Two metres of 1.6 mm plastic line must be held at a steady temperature, up to 145 °C, around a bought cartridge heater of 8 × 60 mm and 150 W, and must be hot well within 15 minutes. From the core's vertical axis, two M4 screws come up through ceramic spacers at y ±16 mm, and a thermal cut-out, 15 mm across, is fixed under the core by M3 screws at x ±12; a sensor with an M4 thread 8 mm long and an M4 earth screw also need a place. A foam tube of 43 mm bore and 10 mm wall is stretched over the core, and the next heater's axis is 70 mm away. Each instrument has two, so 300 are needed a year.

Aluminium spreads the heat quickly and evenly. The core weighs about 0.28 kg, so 125 K takes 0.28 × 900 × 125 / 150 = 210 s without losses.

It is turned to 44 mm, which stretches the foam tube slightly, and is 84 mm long. A waist of 39 mm diameter and 64 mm length takes the line: 15.5 turns make 2 m, at a pitch of 3.7 mm. The waist is 2.5 mm deep, so the line lies below the rims and the foam doesn't press on it.

The cartridge's seat is reamed 62 mm deep from the top, and a set screw through the upper rim holds the heater. The sensor's thread is in the top face, 12 mm from the axis, with the earth thread at 14 mm. The underside has two M4 threads for the spacers' screws and two M3 for the cut-out. These holes are drilled in a jig.

CAD program (build123d, mm):

```python
"""Heater core."""

from build123d import *

CORE_D = 44
CORE_WAIST = 39
CORE_H = 84
CORE_END = 10
CORE_FOOT_Y, CARTRIDGE_DEPTH, PT100_X, CORE_SCREW_Z, CORE_EARTH_Y = 16, 62, 12, 78, -14
COARSE = {2.5: 0.45, 3: 0.5, 4: 0.7, 5: 0.8, 6: 1}
CUT = Mode.SUBTRACT
FLIP = Rot(180, 0, 0)
TO_LEFT = Rot(0, -90, 0)
CUTOUT_PITCH = 24  # between the screws
CARTRIDGE_D = 8  # rod diameter, made 0.02 to 0.06 under


def half_section(*corners):
    """The sketch that a round piece is revolved from. A corner is (diameter, z) or (diameter, z, chamfer)."""
    spots, points = [Vector(c[0] / 2, c[1]) for c in corners], []
    for k, (corner, spot) in enumerate(zip(corners, spots)):
        points += [spot + (spots[(k + side) % len(spots)] - spot).normalized() * corner[2] for side in (-1, 1)] if len(corner) > 2 else [spot]
    with BuildSketch(Plane.XZ) as sketch:
        Polygon(*[(p.X, p.Y) for p in points], align=None)
    return sketch.sketch


def bored(*steps):
    """The room of a hole that goes down from z = 0, from its (diameter, depth) corners."""
    with BuildPart() as room:
        revolve(half_section((0, 0), *[(d, -depth) for d, depth in steps]), Axis.Z)
    return room.part


def tapped(d, depth):
    core, run_out = d - COARSE[d], depth + 2.5 * COARSE[d]
    return bored((d, 0), (d, depth), (core, depth), (core, run_out), (0, run_out + 0.3 * core))


def through(d, depth):
    return bored((d, 0), (d, depth), (0, depth))


def cut(room, *places):
    with Locations(*places):
        add(room, mode=CUT)


with BuildPart() as core:
    revolve(half_section((0, 0), (CORE_D, 0, 0.5), (CORE_D, CORE_END), (CORE_WAIST, CORE_END), (CORE_WAIST, CORE_H - CORE_END), (CORE_D, CORE_H - CORE_END), (CORE_D, CORE_H, 0.5), (0, CORE_H)), Axis.Z)
    cut(through(CARTRIDGE_D, CARTRIDGE_DEPTH), (0, 0, CORE_H))
    cut(tapped(4, 10), (PT100_X, 0, CORE_H), (0, CORE_EARTH_Y, CORE_H), *[Pos(0, y * CORE_FOOT_Y) * FLIP for y in (-1, 1)])
    cut(tapped(3, 7), *[Pos(x * CUTOUT_PITCH / 2, 0) * FLIP for x in (-1, 1)])
    cut(bored((4, 0), (4, 10), (3, 10.3), (3, CORE_D / 2 - 2), (0, CORE_D / 2 - 2)), Pos(-CORE_D / 2, 0, CORE_SCREW_Z) * TO_LEFT)

result = core.part
```
